- Four of these hang two payload rails under a drone: 240 a year.
- Datum: the rail's axis; z up.
- The 12 mm rail slides through a bought rubber grommet, made for a 16 mm hole in a wall 8 mm thick.
- Above: a flat plate with its underside at z = 12.5, and two M3 screws 20 mm apart, square to the rail, that reach 6 mm below it.
- Next to it on the rail, 10 mm away between centres, sits a payload clamp 8 mm thick.
- Load: a quarter of a 2.5 kg payload at 3 g, about 18 N, plus landing knocks.
- Outdoors, -20 to +40 °C.

With 18 N to carry, strength isn't the question. The saddle has to fit the grommet and stay out of the payload clamp's way. I mill it from 6061: the whole outline and the bore are cut from one side, at a thickness of 8 mm, which is what the grommet's groove asks for.

The body is a ring, 25 mm outside and 16 mm inside, so the wall is 4.5 mm. Towards the plate it widens to a foot 28 mm long. That leaves 2.5 mm of metal outside each M3 thread, and gives the saddle a broad seat across the rail.

The threads are 7 mm deep for screws that enter by 6 mm. At 10 mm from the centre their drill holes pass the bore with more than 1 mm of wall. They are tapped in the saddle, so no nuts are needed beside the rail. A jig sets their distance, so all four saddles line up.

The model, in CadQuery:

```python
"""Rail saddle."""

import cadquery as cq

ARM_Z = 290
PITCH = {3: 0.5, 4: 0.7}
PLATE_T, HUB_GAP = 2, 35
BOTTOM_Z = ARM_Z - HUB_GAP / 2 - PLATE_T
CARRIER_GAP = 5
CARRIER_T = 4
CARRIER_Z = BOTTOM_Z - CARRIER_GAP - CARRIER_T
RAIL_Z = 249
RAIL_CLAMP_T = 8
SADDLE_D = 25
SADDLE_BORE = 16
SADDLE_SCREW_X = 10


def mirrored_upright(half):
    """A whole outline from its half on one side of the y axis."""
    return half + [(-x, y) for x, y in reversed(half)]


def drilled_depth(size, depth):
    return depth + 4 * PITCH[size]


def tapped(body, size, depth):
    """A blind metric thread down from each current location."""
    return body.cboreHole(size - PITCH[size], size, depth, drilled_depth(size, depth))


def clamp_screws(spots, reach):
    return [(x + side * reach, y) for x, y in spots for side in (1, -1)]


RAIL_SADDLE_H = CARRIER_Z - RAIL_Z
SADDLE_THREAD = 7
FLANK_R = 5


def rail_saddle_section():
    """The origin lies on the rail, which runs along y."""
    flank = [(SADDLE_D / 2, 1), (SADDLE_SCREW_X + 4, 7), (SADDLE_SCREW_X + 4, RAIL_SADDLE_H)]
    return (
        cq.Workplane("XZ")
        .moveTo(-SADDLE_D / 2, 0)
        .threePointArc((0, -SADDLE_D / 2), (SADDLE_D / 2, 0))
        .polyline(mirrored_upright(flank), includeCurrent=True)
        .close()
        .moveTo(0, 0)
        .circle(SADDLE_BORE / 2)
    )


part = (
    rail_saddle_section()
    .extrude(RAIL_CLAMP_T / 2, both=True)
    .edges("|Y")
    .filter(lambda e: 0.5 < e.Center().z < RAIL_SADDLE_H - 0.5)
    .fillet(FLANK_R)
)
part = tapped(
    part.faces(">Z").workplane(origin=(0, 0, RAIL_SADDLE_H)).pushPoints(clamp_screws([(0, 0)], SADDLE_SCREW_X)),
    3,
    SADDLE_THREAD,
)

result = part
```
